- Covers top, bottom and right side of a motor drive with 165 V DC inside. Datum: x from the heat sink base's outer face, y from the drive's front, z from the bottom.
- Heat sink base: x 0 to 4, z 0 to 175; back plate from y 145.5. Rigid hooks stand at y 41 and 118, top and bottom. Their barbs are 6 mm wide, start at x 10.2 and reach within 1.1 mm of the outer faces. Eight 3 × 2.6 mm windows in the base lie at y 30, 70, 94 and 142, centred 3.4 mm inside those faces.
- Front moulding: ends at y 18, section 53 × 175 mm, to be flush. Its catches are 9.6 mm wide at x 26, y 23 to 24.6; three fingers reach under the side to x 50.6.
- Control board ends at x 46.2, its screw heads at 48.6. Its stacking socket's solder tails end at x 47.4; the last two are at y 69.4, z 16.2 and 18.8.
- Label: 62 × 85 mm, on the side.
- Inside air 80 °C; flame-retardant; no screws. 10,000 a year.

A three-sided shell that snaps over rigid hooks must be springy enough to go on and stiff enough to stay on. PC-ABS V0 gives both and meets the flame need; injection moulding forms every window and rib.

The side wall is 2.2 mm. Top and bottom taper from 2.4 mm at the side to 1.8 mm at the open edge, which gives the core its draft. Windows catch the four hooks with about 0.8 mm of overlap, and two more take the front's catches.

Low ribs run round the inside at y 30, 70, 94 and 142, on either side of each hook. They end in eight ramped pegs that enter the base's windows and stop the walls from bowing off the hooks. On the side wall the ribs are 3 mm high, 1.6 mm clear of the control board and between its screw heads. The rib at y 70 passes over the stacking socket's last two solder tails with only 0.4 mm to spare, so these must not stand out further than the 1.2 mm drawn.

Outside are flutes 0.2 mm deep, left out around the hooks. The label lies in a 0.4 mm recess.

The part in build123d (millimetres):

```python
"""Case."""

import math
from build123d import *

LEAD_IN = 0.5
MOULD_DRAFT = 1
DRIVE_W, DRIVE_D, DRIVE_H, EDGE_CHAMFER = 53, 150, 175, 2
BEZEL_D = 18
SEAM = 0.2
SINK_T = 4
BACK_T = 4.5
HOOK_YS = (41, 118)
BARB_X = 10.2
BARB_L = 2.8
BARB_W = 6
CASE_WALL, CASE_EDGE_WALL, CASE_ROOT_WALL = 2.2, 1.8, 2.4
CASE_X, CASE_Y, CASE_END = SINK_T + SEAM, BEZEL_D + SEAM, DRIVE_D - BACK_T - SEAM
RIB_PITCH, FLUTE_R, FLUTE_H, RIB_Y, RIBS, RIB_X, RECESS_H = 3, 3, 0.2, 22, 41, 7.5, 0.4
HOOK_LAND_W, HOOK_LAND_X, CATCH_LAND_X = 14, 18, 34  # the flutes stop short of the hooks and of the catch
FRAME_RIB_YS, FRAME_RIB_T, SIDE_RIB_T, SIDE_RIB_H = (30, 70, 94, 142), 1.1, 1.3, 3  # inside the case, on either side of each hook
PEG_OUT, PEG_IN, PEG_TIP_X, PEG_RAMP, PEG_RAMP_L = 2.2, 4.6, 0.3, 1.2, 1.6  # the ribs end in pegs, which keep the walls down on the hooks
TONGUE_X = 26
CATCH_Y = 23
CATCH_L = 1.6
CATCH_W = 9.6
RATING_LABEL = (22, 84, 44, 129)
LABEL_MARGIN = 1.5


def tan(degrees):
    return math.tan(math.radians(degrees))


def outline(points, radius=0):
    """A face through the corners, counter-clockwise."""
    if sum(a[0] * b[1] - a[1] * b[0] for a, b in zip(points, [*points[1:], points[0]])) < 0:
        points = points[::-1]
    with BuildSketch() as sketch:
        Polygon(*points, align=None)
        if radius:
            fillet(sketch.vertices(), radius)
    return sketch.sketch


def patch(u0, u1, v0, v1, radius=0):
    return outline([(u0, v0), (u1, v0), (u1, v1), (u0, v1)], radius)


def discs(points, d):
    with BuildSketch() as sketch:
        with Locations(*points):
            Circle(d / 2)
    return sketch.sketch


def at_x(x):
    """Sketch plane with u along y and v along z; it faces +x."""
    return Plane.YZ.offset(x)


def at_y(y):
    """Sketch plane with u along x and v along z; it faces -y."""
    return Plane.XZ.offset(-y)


def at_z(z):
    return Plane.XY.offset(z)


def mirrored(half):
    return half + [(x, -y) for x, y in half[::-1] if y]


def case_room(beyond=0):
    """The case's inside, as x and z."""
    lean = (CASE_ROOT_WALL - CASE_EDGE_WALL) / (DRIVE_W - CASE_WALL - CASE_X)
    edge, side = CASE_EDGE_WALL - lean * beyond, DRIVE_W - CASE_WALL
    with BuildSketch() as sketch:
        Polygon((CASE_X - beyond, edge), (side, CASE_ROOT_WALL), (side, DRIVE_H - CASE_ROOT_WALL), (CASE_X - beyond, DRIVE_H - edge), align=None)
        fillet(sketch.vertices().group_by(Axis.X)[-1], 1)
    return sketch.sketch


def shell_section(left, inset=0):
    """The section that case and front share, as x and z."""
    right, low, high, c = DRIVE_W - inset, inset, DRIVE_H - inset, EDGE_CHAMFER - inset / 2
    return outline([(left, low), (right - c, low), (right, low + c), (right, high - c), (right - c, high), (left, high)])


def frame_rib(way):
    """A rib under the case's top (1) or over its bottom (-1), about y = 0. It runs on past the wall's edge as a ramped peg."""
    z = lambda below: DRIVE_H / 2 + way * (DRIVE_H / 2 - below)
    side, lean = DRIVE_W - CASE_WALL, tan(MOULD_DRAFT / 2)
    profile = [(PEG_TIP_X, PEG_OUT + PEG_RAMP), (PEG_TIP_X + PEG_RAMP_L, PEG_OUT), (CASE_X, PEG_OUT), (CASE_X, CASE_EDGE_WALL), (side, CASE_EDGE_WALL),
               (side, PEG_IN + (side - SINK_T) * lean), (SINK_T, PEG_IN), (PEG_TIP_X, PEG_IN - LEAD_IN / 2)]
    with BuildPart() as rib:
        extrude(at_y(0) * outline([(x, z(below)) for x, below in profile]), FRAME_RIB_T, both=True)
        extrude(outline(mirrored([(0, FRAME_RIB_T / 2), (side, FRAME_RIB_T / 2 + side * lean)])), DRIVE_H, mode=Mode.INTERSECT)
    return rib.part


ribs = [RIB_Y + k * RIB_PITCH for k in range(RIBS)]
with BuildPart() as case:
    extrude(at_y(CASE_END) * shell_section(CASE_X), CASE_END - CASE_Y)
    extrude(at_y(CASE_END) * case_room(), CASE_END - CASE_Y, mode=Mode.SUBTRACT)
    with Locations(*[(0, y) for y in FRAME_RIB_YS]):
        add([frame_rib(1), frame_rib(-1)])
    with BuildSketch(at_x(DRIVE_W - CASE_WALL)):
        with Locations(*[(y, DRIVE_H / 2) for y in FRAME_RIB_YS]):
            Rectangle(SIDE_RIB_T, DRIVE_H - 2 * PEG_IN)
    extrude(amount=-SIDE_RIB_H, taper=MOULD_DRAFT)
    side_flutes = discs([(DRIVE_W + FLUTE_R - FLUTE_H, y) for y in ribs], 2 * FLUTE_R)
    extrude(at_z(EDGE_CHAMFER + 1) * side_flutes, DRIVE_H - 2 * EDGE_CHAMFER - 2, mode=Mode.SUBTRACT)
    extrude(at_x(DRIVE_W) * patch(*[v + s * LABEL_MARGIN for v, s in zip(RATING_LABEL, (-1, 1, -1, 1))]), -RECESS_H, mode=Mode.SUBTRACT)
    for z, out in ((0, -1), (DRIVE_H, 1)):
        for y in ribs[1:]:
            start = CATCH_LAND_X if y < CATCH_Y + RIB_PITCH else HOOK_LAND_X if any(abs(y - hook) < HOOK_LAND_W / 2 for hook in HOOK_YS) else RIB_X
            extrude(at_x(start) * discs([(y, z + out * (FLUTE_R - FLUTE_H))], 2 * FLUTE_R), DRIVE_W - EDGE_CHAMFER - 1 - start, mode=Mode.SUBTRACT)
        with BuildSketch(at_z(z)):  # windows for the hooks and for the front's catch
            for y in HOOK_YS:
                add(patch(BARB_X - 0.1, BARB_X + BARB_L + 0.3, y - BARB_W / 2 - 0.3, y + BARB_W / 2 + 0.3))
            add(patch(TONGUE_X - CATCH_W / 2 - SEAM, TONGUE_X + CATCH_W / 2 + SEAM, CATCH_Y - 0.1, CATCH_Y + CATCH_L + 0.1))
        extrude(amount=CASE_ROOT_WALL, both=True, mode=Mode.SUBTRACT)

result = case.part
```
